- Datum: the vertical pan axis of a miniature camera, at mid height; x runs sideways toward the frame, in mm.
- The part ties the fixed side of a film hinge to the frame, and keeps that side of the film flat.
- Film: bonded to its rear face. The hinge is 2.6 high, and the film must be free to bend up to x = 0.08.
- Frame: a channel 1.7 high whose front end bears on the film's other side, from x = 1.3 to 2.35. Its rails lie 0.665 to 0.85 above and below the middle.
- Frame's nose: 0.185 thick and 0.6 high, at x = 2.26, passes through to locate the part.
- Load: 0.09 N along x, either way, when the head is held.
- Dry use; 20 a year. Every milligram counts.

A 0.2 mm plate of phenolic laminate, cut by laser, is stiff enough over this 2.6 mm span and bonds well to film.

It starts at x = 0.08, and this edge sets where the film begins to bend. The plate is as high as the hinge, 2.6 mm, up to x = 0.35, so the film is backed over its whole height. By x = 0.8 it has narrowed to the frame's 1.7 mm.

A slot of 0.335 × 0.75 mm takes the frame's nose with 0.15 mm of play, so the plate can be set true before it is glued.

Two windows, 0.55 × 1.1 mm, save weight. They leave bars 0.3 mm high along the top and bottom, which land on the ends of the frame's rails. A held head puts 0.09 N on two bars of 0.3 × 0.2 mm, about 0.12 mm off their middle. That is 0.75 MPa of pull or push and 2.6 MPa of bending, which the laminate bears easily.

CAD program (CadQuery, mm):

```python
"""Pivot skin, drawn lying flat: the pan axis is at x = 0, Y is up from mid height, and the rear face, which takes the film, is at z = 0.2."""

import cadquery as cq

skin_t = 0.08
plate_t = 0.2
backing_t = 0.025
slot_play = 0.15  # of every cut slot and hole; what stands in it is set in a jig and glued
corner_r = 0.1
pan_y = -3.9
flexure_gap, flexure_h = 0.16, 2.6  # the hinge's film buckles at 0.11 N or more, so it bears the 0.09 N of a held head; full pan bends it up to 1.3%, 2% at the root
root_h = 1.7
frame_h = root_h
wall_y = -1.55
frame_t = 2 * skin_t + backing_t
nose_h = 0.6
ear_chamfer = 0.2
pivot_plate_l, pivot_windows, pivot_window = 2.65, (0.75, 1.55), (0.55, 1.1)
pivot_flare = (0.35, 0.8)  # the plate is as high as its flexure up to the first, and as the frame from the second
nose_offset = wall_y - frame_t / 2 - pan_y


def mirrored(half):
    """The corners of an outline that is symmetric about X, from those of its upper half."""
    return [*[(x, -y) for x, y in half], *half[::-1]]


def pivot_plate():
    plate = (
        cq.Workplane("XY")
        .polyline(mirrored([(flexure_gap / 2, flexure_h / 2), (pivot_flare[0], flexure_h / 2), (pivot_flare[1], frame_h / 2), (pivot_plate_l, frame_h / 2)]))
        .close()
        .extrude(plate_t)
        .edges("|Z")
        .edges(">X")
        .chamfer(ear_chamfer)
    )
    nose_slot = (
        cq.Workplane("XY")
        .center(nose_offset, 0)
        .rect(frame_t + slot_play, nose_h + slot_play)
        .extrude(plate_t)
        .edges("|Z")
        .fillet(corner_r)
    )
    return plate.cut(nose_slot)


windows = (
    cq.Workplane("XY")
    .pushPoints([(x, 0) for x in pivot_windows])
    .rect(*pivot_window)
    .extrude(plate_t)
    .edges("|Z")
    .fillet(corner_r)
)

result = pivot_plate().cut(windows)
```
